The steering arm of a walk-behind stacker ends in a head with a closed grip on each side and switches inside. The head is split into two shells; this is the one that faces the operator.

Heights are along the arm from its tilt pin, depths from the arm's centreline toward the operator.
- The arm is a tube, 45 mm deep and 40 wide, ending at 540. One M6 bolt crosses it in depth at 520.
- The other shell meets this one in a plane at depth 10. Three 4.2 mm tapping screws come from it: on the middle at 570, and 31 mm to each side at 691.
- A sprung belly pad, 44 mm wide, sticks out toward the operator from 699 to 768 and must move freely.
- On each side of the head a travel rocker stands in the grip's opening, 52 to 82 mm from the middle, at heights from 644 to 696. It reaches from depth 6 away from the operator.
- Gloved hands must fit through the grips. Allow 400 mm of width.
- Pulls of 400 N on a grip; knocks; 5 to 40 °C.
- 300 a year.

Closed grips, screw bosses and a hollow for switches in one light piece call for moulding, even at 300 a year. Glass-filled PA6 takes the pulls and knocks.

The shell is 3.5 mm thick, and its mould opens straight toward the operator. Its flanks have 3° of draft, and inside corners and grip roots have 2 mm radii, because that is where a pull on the grip would start a crack. The seat for the tube has them too: the tube's own 4 mm corners clear them, and about 3 mm of wall is left behind. The flanks of the neck are plain, because a V groove 2.5 mm deep would leave only 1 mm of wall behind a sharp root. Each grip is half of a 28 mm round, hollow inside, and its centre swings out to 161 mm from the middle. At the widest that leaves more than 90 mm between grip and body. The travel rockers take part of it: between rocker and grip 65 mm are left, enough for the thickness of gloved fingers. The lower arm of each grip runs straight out at height 566. That makes the opening about 118 mm high at the rocker and 115 mm halfway to the grip, and a large hand in a glove is about 105 mm across its four fingers. With an arm that rises to 612 the opening would be too low, at 94 and 81 mm. The other shell has to match at the seam, so its designer is asked for the same plain neck and for the lower arm of its grips at 566.

The bolt sits in a 16 mm well whose floor lies directly on the tube, so tightening it clamps plastic on steel and doesn't bend the shell. Three bosses with 3.3 mm pilot holes take the tapping screws. The slot for the belly pad is open at the head's end and 46.4 mm wide at the seam. It narrows outward with its draft, and still leaves the pad about 0.6 mm at each side.

The model, in FreeCAD:

```python
"""Tiller head: the front half (-1), toward the operator. z is the height along the arm; x points away from the operator, so that depth 10 is x = -10."""

import math
import FreeCAD as App
import Part
from FreeCAD import Vector

SIDES = (-1, 1)
FRONT = Vector(-1, 0, 0)
CLEAR = {3: 3.4, 4: 4.5, 5: 5.5, 6: 6.6, 8: 9, 10: 11, 12: 13.5, 16: 17.5}  # ISO 273, medium


def tan(degrees):
    return math.tan(math.radians(degrees))


ARM_TUBE = (45, 40, 2, 4)
HEAD_ROWS = [(478, -28, 32, 27), (530, -31, 48, 32), (590, -35, 65, 44), (650, -40, 69, 49), (710, -45, 60, 43), (752, -32, 24, 32)]  # z, x0, x1, half width
HEAD_WALL, HEAD_SEAM, HEAD_BOLT_Z, HEAD_SCREWS = 3.5, -10, 520, [(0, 570), (-31, 691), (31, 691)]
HEAD_DRAFT, HEAD_ROOT = 3, 2  # the draft of flanks and ends in degrees, and the radius of the inside corners
HEAD_BOLT_WELL, HEAD_SCREW_WELL, HEAD_BOSS, HEAD_PILOT = 16, 9, 8.4, 3.3
HEAD_BOLT_X = ARM_TUBE[0] / 2 + HEAD_WALL
GRIP_D, GRIP_PATH = 28, [(20, 716), (165, 706), (150, 566), (15, 566)]  # the lower arm runs straight out, which leaves room for a gloved hand
BELLY_TOP = 768
BELLY_W = 44
BELLY_SILL = 699


def outline(corners, radii, closed=True):
    """A wire through the corners; a radius other than 0 rounds its corner."""
    pieces = []
    for i, (p, radius) in enumerate(zip(corners, radii)):
        if not radius:
            pieces.append((p, p, None))
            continue
        a = (corners[i - 1] - p).normalize()
        b = (corners[(i + 1) % len(corners)] - p).normalize()
        half_angle = a.getAngle(b) / 2
        start = p + a * (radius / math.tan(half_angle))
        end = p + b * (radius / math.tan(half_angle))
        middle = p + (a + b).normalize() * (radius / math.sin(half_angle) - radius)
        pieces.append((start, end, Part.Arc(start, middle, end).toShape()))
    edges = []
    for (_, end, arc), following in zip(pieces, pieces[1:] + pieces[:1]):
        if arc:
            edges.append(arc)
        edges.append(Part.LineSegment(end, following[0]).toShape())
    if not closed:
        edges.pop()
    return Part.Wire(edges)


def span(size, middle=0):
    return middle - size / 2, middle + size / 2


def drafted(y, z, depth, angle=1, radius=0):
    """A block that starts at the seam, and narrows as it leaves it."""
    wires = []
    for x, inset in ((HEAD_SEAM, 0), (HEAD_SEAM - depth, depth * tan(angle))):
        y0, y1, z0, z1 = y[0] + inset, y[1] - inset, z[0] + inset, z[1] - inset
        corners = [Vector(x, y0, z0), Vector(x, y1, z0), Vector(x, y1, z1), Vector(x, y0, z1)]
        wires.append(outline(corners, [radius - inset if radius else 0] * 4))
    return Part.makeLoft(wires, True, True)


def cone(d, depth, x, y, z):
    """A moulded boss or well, which widens by one degree a side from x on."""
    return Part.makeCone(d / 2, d / 2 + depth * tan(1), depth, Vector(x, y, z), FRONT)


def middle_of(edge):
    return edge.valueAt((edge.FirstParameter + edge.LastParameter) / 2)


def creases(part):
    sharp = []
    for edge in part.Edges:
        if edge.Degenerated:
            continue
        middle = middle_of(edge)
        faces = part.ancestorsOfType(edge, Part.Face)
        m, n = [f.normalAt(*f.Surface.parameter(middle)) for f in (faces[0], faces[-1])]
        if m.dot(n) < 0.99:
            sharp.append(edge)
    return sharp


def off_seam(edges):
    return [e for e in edges if abs(e.CenterOfMass.x - HEAD_SEAM) > 0.1]


def root(part, y, z, d):
    """The edges around the foot of a boss or well."""
    found = []
    for edge in off_seam(creases(part)):
        middle = middle_of(edge)
        if not isinstance(edge.Curve, Part.Circle) and HEAD_PILOT < math.hypot(middle.y - y, middle.z - z) < d:
            found.append(edge)
    return found


def head_form(wall):
    """The outside of the front half, or with a wall its inside, with the wells of its screws."""
    rows = []
    for z, x0, _, half_width in HEAD_ROWS:
        depth = abs(x0 - HEAD_SEAM)
        y_seam = half_width - wall
        x_end, y_end = HEAD_SEAM - (depth - wall), y_seam - depth * tan(HEAD_DRAFT)
        radius = min(0.6 * half_width, 0.85 * depth) - wall
        corners = [Vector(HEAD_SEAM, y_seam, z), Vector(x_end, y_end, z), Vector(x_end, -y_end, z), Vector(HEAD_SEAM, -y_seam, z)]
        rows.append(outline(corners, [0, radius, radius, 0]))
    form = Part.makeLoft(rows, True, False, False, 8)

    # drafted ends
    low, high = HEAD_ROWS[0][0] + wall + 1, HEAD_ROWS[-1][0] - wall - 1
    near, far = [(x, (HEAD_SEAM - x) * tan(HEAD_DRAFT)) for x in (0, -100)]
    ends = Part.makePolygon([
        Vector(near[0], -100, low + near[1]),
        Vector(far[0], -100, low + far[1]),
        Vector(far[0], -100, high - far[1]),
        Vector(near[0], -100, high - near[1]),
        Vector(near[0], -100, low + near[1]),
    ])
    form = form.common(Part.Face(ends).extrude(Vector(0, 200, 0)))
    top = max(form.Faces, key=lambda f: f.CenterOfMass.z)
    form = form.makeFillet(8 - wall, off_seam(top.Edges))
    if wall:
        bottom = min(form.Faces, key=lambda f: f.CenterOfMass.z)
        form = form.makeFillet(HEAD_ROOT, off_seam(bottom.Edges))

    before_seam = Part.makeBox(100, 400, 400, Vector(HEAD_SEAM - 100, -200, 400))
    for s in SIDES:
        points = [Vector(HEAD_SEAM, s * y, z) for y, z in GRIP_PATH]
        path = outline(points, [0, 42, 42, 0], closed=False)
        circle = Part.makeCircle(GRIP_D / 2 - wall)
        circle.Placement = App.Placement(points[0], App.Rotation(Vector(0, 0, 1), points[1] - points[0]))
        grip = path.makePipeShell([Part.Wire([circle])], True, False)
        form = form.fuse(grip.common(before_seam)).removeSplitter()
    if not wall:
        form = form.makeFillet(HEAD_ROOT, [e for e in off_seam(creases(form)) if e.CenterOfMass.z > HEAD_BOLT_Z])  # the roots of the grips

    form = form.cut(cone(HEAD_BOLT_WELL + 2 * wall, 80, -(HEAD_BOLT_X - wall), 0, HEAD_BOLT_Z))
    if wall:
        form = form.makeFillet(HEAD_ROOT, root(form, 0, HEAD_BOLT_Z, HEAD_BOLT_WELL))
        for y, z in HEAD_SCREWS:
            pilot = Part.makeCylinder(HEAD_PILOT / 2, 60, Vector(HEAD_SEAM, y, z), FRONT)
            form = form.cut(cone(HEAD_BOSS, 60, HEAD_SEAM, y, z).cut(pilot))
        for y, z in HEAD_SCREWS:
            form = form.makeFillet(HEAD_ROOT, root(form, y, z, HEAD_SCREW_WELL))
    else:
        floor = [e for e in form.Edges if abs(e.CenterOfMass.x + HEAD_BOLT_X) < 0.05 and isinstance(e.Curve, Part.Circle)]
        form = form.makeFillet(HEAD_ROOT, floor)
    return form


def head_half():
    """A shell that lies on the arm's tube."""
    deep, wide = ARM_TUBE[:2]
    shell = head_form(0).cut(head_form(HEAD_WALL))
    shell = max(shell.Solids, key=lambda s: s.BoundBox.DiagonalLength)
    # for the tube, with rounded corners
    seat = drafted(span(wide + 0.8), span(30, HEAD_ROWS[0][0]), deep / 2 + HEAD_SEAM, 0.6)
    seat = seat.makeFillet(HEAD_ROOT, off_seam(seat.Edges))
    shell = shell.cut(seat)
    return shell.cut(Part.makeCylinder(CLEAR[6] / 2, 100, Vector(50, 0, HEAD_BOLT_Z), FRONT))


half = head_half()
half = half.cut(drafted(span(BELLY_W + 2.4), (BELLY_SILL - 2, BELLY_TOP), 50, radius=2))

result = half
Part.show(result)
```
